- Carries the shoulder of a lifting arm out from a vertical carriage plate, as one permanent piece with it.
- Datum: the shoulder's axis, at the level of the flange's seat.
- The carriage plate's front face is 61.5 mm behind the axis. Looking forward along the arm, it reaches 84 mm to the right and 42 mm to the left, and it ends 20 mm below the seat.
- On top sits a flange 116 mm across, with four M10 threads on a 96 mm circle, at 45° to the arm's forward direction.
- A pilot 49.95 mm across reaches 18 mm down from the flange.
- Bending at the carriage plate: 796 N·m with the load lying flat at full reach, 855 N·m with it held on edge, outward.
- The flange's seat must end up square to the carriage's guides.
- Yearly need: 60.

Bending at the carriage plate decides the thickness. Over the full 126 mm width, 20 mm gives a section modulus of 126 x 20² / 6 = 8,400 mm³, so 796 N·m make 95 MPa and 855 make 102. S355 carries that with a margin for the weld, which has to go right through the joint.

From that wide back edge the sides run straight to a 60 mm radius round the axis, just larger than the flange. Nothing else is needed in plan, so it is laser cut from plate.

A 50 mm bore takes the pilot, which centres the shoulder and carries side force. Four 11 mm holes are counterbored 10.5 mm deep from below, so the M10 heads lie flush and 9.5 mm of plate stays under them once the seat is milled.

Welding will pull the plate out of true. The seat and the bore are therefore finished on the welded carriage. A shelf cut to its final size could not be trued and still keep its 20 mm and its 50 mm bore, so the blank is 25 mm plate, with the extra 5 mm on top, and has a 46 mm bore. After welding, the top is milled square to the guides, down to 20 mm above the carriage plate's lower end. The bore is opened to 50 mm with a 0.5 mm lead-in, centred on the four holes so that the screws still enter.

CAD program (build123d, mm):

```python
"""Shelf, as made for welding: the welder grinds a double bevel on its back edge and fills it through, flush. The seat, at z = 0, and the bore are finished on the welded carriage. At the finished 20 mm, 796 N m give 95 MPa in shelf and weld, and 115 in the carriage plate, which a groove for the guide blocks thins by 3 mm."""

from math import acos, atan2, cos, hypot, radians, sin
from build123d import *

CLEAR = {3: 3.4, 4: 4.5, 5: 5.5, 6: 6.6, 8: 9, 10: 11}
COUNTERBORE = {3: 6, 4: 8, 5: 9, 6: 11, 10: 18}
COLUMN = 120
RAIL_SEAT = 1.5
BLOCK_SEAT = 3
RAIL_X = COLUMN / 2 - RAIL_SEAT
BLOCK_H = 40
SHOULDER_X = 177
SHELF_T = 20  # finished
SEAT_STOCK = 5  # on top, milled off after welding
SHELF_R = 60
CARRIAGE_X = RAIL_X + BLOCK_H - BLOCK_SEAT
CARRIAGE_T = 20
CARRIAGE_Y = (-84, 42)
FLANGE_CIRCLE = 96
FLANGE_HEADS = 10.5
PILOT_D = 50  # finished
BORE_STOCK = 2  # a side, bored out after welding
Z = Vector(0, 0, 1)


def facing(point, way, x_way=None):
    """A place at point whose z axis looks along way."""
    return Location(Plane(origin=point, x_dir=x_way, z_dir=way))


def turned(x, y, angle):
    a = radians(angle)
    return x * cos(a) - y * sin(a), x * sin(a) + y * cos(a)


def belt(circles):
    """The face inside a band drawn taut round circles (x, y, radius), anticlockwise."""
    pairs = list(zip(circles, circles[1:] + circles[:1]))
    normals = [atan2(b[1] - a[1], b[0] - a[0]) - acos((a[2] - b[2]) / hypot(b[0] - a[0], b[1] - a[1])) for a, b in pairs]
    edges = []
    for k, (a, b) in enumerate(pairs):
        start, end = normals[k - 1], normals[k - 1] + (normals[k] - normals[k - 1]) % radians(360)
        rim = [(c[0] + c[2] * cos(t), c[1] + c[2] * sin(t)) for c, t in ((a, start), (a, (start + end) / 2), (a, end), (b, end))]
        if a[2]:
            edges.append(Edge.make_three_point_arc(*rim[:3]))
        edges.append(Edge.make_line(*rim[2:]))
    return Face(Wire(edges))


def plain(d, depth):
    """A hole down from each place, right through or with a flat floor."""
    Cylinder(d / 2, depth, align=(Align.CENTER, Align.CENTER, Align.MAX), mode=Mode.SUBTRACT)


def counterbored(d, depth, head=None):
    plain(CLEAR[d], depth)
    plain(COUNTERBORE[d], head or d + 0.5)


BLANK_T = SHELF_T + SEAT_STOCK
SHELF_BACK = CARRIAGE_X + CARRIAGE_T - SHOULDER_X
FLANGE_BOLTS = [turned(FLANGE_CIRCLE / 2, 0, 45 + 90 * k) for k in range(4)]

with BuildPart() as shelf:
    with BuildSketch(Plane.XY.offset(SEAT_STOCK)):
        add(belt([(SHELF_BACK, CARRIAGE_Y[1], 0), (SHELF_BACK, CARRIAGE_Y[0], 0), (0, 0, SHELF_R)]))
    extrude(amount=-BLANK_T)
    with Locations((0, 0, SEAT_STOCK)):
        plain(PILOT_D - 2 * BORE_STOCK, BLANK_T)
    with Locations(*(facing((x, y, -SHELF_T), -Z) for x, y in FLANGE_BOLTS)):
        counterbored(10, BLANK_T, FLANGE_HEADS)

result = shelf.part
```
